- One of three planets in the slow stage of a tightening spindle's gearbox.
- Meshes with a sun of 18 teeth and a ring of 60, both module 0.4, 20°. Its axis is 7.8 mm from theirs. The sun's teeth are 14.2 mm long.
- Turns on a fixed 3 mm hardened pin with two needle cages, each 3 x 5 x 7 mm, side by side. The needles have no outer ring of their own.
- Sits between carrier walls 14.6 mm apart.
- Each mesh carries up to 285 N, so the pin sees about 570 N. Both directions occur.
- About 2,860 rpm on its pin, grease for life.
- 3,000 a year.

The needles run straight on this gear's bore, so the bore has to be as hard as a bearing ring. Between the 7.4 mm tooth root and the bore only 1.2 mm of rim remains. Two hardened cases, from teeth and bore, would nearly meet in it. Through-hardening 100Cr6 gives both surfaces their hardness without that problem.

The centre distance fixes 21 teeth, 9.2 mm over the tips. A width of 14.2 mm covers the two 7 mm cages and the whole sun, and leaves 0.2 mm to each carrier wall. The nominal tooth load is 285 / (14.2 x 0.4) = 50 MPa, which is modest.

The blank is turned, hobbed, hardened and ground. The bore is finished to 5.02 mm to give the needles running play. Chamfers of 0.2 mm at bore and tips keep the edges from chipping.

CAD program (build123d, mm):

```python
"""Second planet."""

import math
from build123d import *

def start(steps, index):
    """Where that step begins."""
    return sum(step[1] for step in steps[:index])


def length(steps):
    return start(steps, len(steps))


EDGE = 0.3  # lead-in chamfer
RACE_PLAY = 0.02
MODULE = 0.4
PLANET_TEETH = 21
BACKLASH = 0.04
PLANET_D = MODULE * (PLANET_TEETH + 2)
SECOND_PLANET, SECOND_PLANET_BORE = [(PLANET_D, 14.2)], [(5 + RACE_PLAY, 14.2)]


def envelope(steps, inside=False):
    """The steps with their grooves filled."""
    ds, far, near = [step[0] for step in steps], (min if inside else max), (max if inside else min)
    return [(near(far(ds[:i + 1]), far(ds[i:])), *step[1:]) for i, step in enumerate(steps)]


def corners(steps, inside=False, edge=EDGE):
    """Radius and z along a stepped face without its grooves, chamfered where a corner stands out."""
    rows, way, points = envelope(steps, inside), (-1 if inside else 1), []
    for i, (d, size, *pitch) in enumerate(rows):
        for z, other, along in ((start(rows, i), i - 1, 1), (start(rows, i + 1), i + 1, -1)):
            rise = way * (d - rows[other][0]) / 2 if 0 <= other < len(rows) else math.inf
            c = min(0.6 if pitch and not inside else edge, rise) if d and rise > 0.1 else 0
            pair = [(d / 2 - way * c, z), (d / 2, z + along * c)][::along]
            points += [p for p in dict.fromkeys(pair) if rise and (not points or math.dist(p, points[-1]) > 1e-6)]
    return points


def grooves(steps, inside=False):
    """Start, width, floor diameter and rim diameter of each groove."""
    return [(start(steps, i), step[1], step[0], rim[0]) for i, (step, rim) in enumerate(zip(steps, envelope(steps, inside))) if step[0] != rim[0]]


def half_section(steps, inside=False, edge=EDGE):
    """What lies between the axis and a stepped face, to be revolved."""
    points = [p for p in corners(steps, inside, edge) if p[0]]
    with BuildSketch(Plane.XZ) as section:
        Polygon((0, points[0][1]), *points, (0, points[-1][1]), align=None)
        for z, width, floor, rim in grooves(steps, inside):
            with Locations((0 if inside else floor / 2, z)):
                Rectangle(floor / 2 if inside else rim, width, align=Align.MIN, mode=Mode.ADD if inside else Mode.SUBTRACT)
    return section.sketch


def bore_section(steps, edge=EDGE):
    return half_section(steps, True, edge)


def polar(radius, degrees):
    return radius * math.cos(math.radians(degrees)), radius * math.sin(math.radians(degrees))


def flanks(module, teeth, root, tip, thinner):
    """The two 20 degree involute flanks of each tooth, in order round the wheel; the first tooth lies on +x."""
    base, involute = module * teeth / 2 * math.cos(math.radians(20)), lambda a: math.tan(a) - a
    low = max(base, root)
    radii = [root] * (root < base) + [low + (tip - low) * k for k in (0, 0.2, 0.55, 1)]
    half = [math.degrees((math.pi / 2 - thinner / module) / teeth + involute(math.radians(20)) - involute(math.acos(min(base / r, 1)))) for r in radii]
    return [[polar(r, 360 * n / teeth + side * a) for r, a in zip(radii, half)][::-side] for n in range(teeth) for side in (-1, 1)]


def toothed(sides):
    """The face inside a round of flanks."""
    with BuildSketch() as wheel:
        with BuildLine():
            for side, following in zip(sides, sides[1:] + sides[:1]):
                rising = math.hypot(*side[0]) < math.hypot(*side[-1])
                curve = side[-4:] if rising else side[:4]
                ThreePointArc(curve[0], curve[2 if rising else 1], curve[3])
                if len(side) > 4:
                    Line(*(side[:2] if rising else side[-2:]))
                Line(side[-1], following[0])
        make_face()
    return wheel.sketch


def tooth_gaps(module, teeth, backlash, z=0):
    """What the hob takes off a blank."""
    pitch_r = module * teeth / 2
    with BuildSketch(Plane.XY.offset(z)) as gaps:
        Circle(pitch_r + 2 * module)
        add(toothed(flanks(module, teeth, pitch_r - 1.25 * module, pitch_r + 1.1 * module, backlash)), mode=Mode.SUBTRACT)
    return gaps.sketch


steps = SECOND_PLANET
bore = SECOND_PLANET_BORE
module = MODULE
teeth = PLANET_TEETH
backlash = BACKLASH

with BuildPart() as gear:
    revolve(half_section(steps, edge=module / 2))
    revolve(bore_section(bore, module / 2), mode=Mode.SUBTRACT)
    extrude(tooth_gaps(module, teeth, backlash), length(steps), mode=Mode.SUBTRACT)

result = gear.part
```
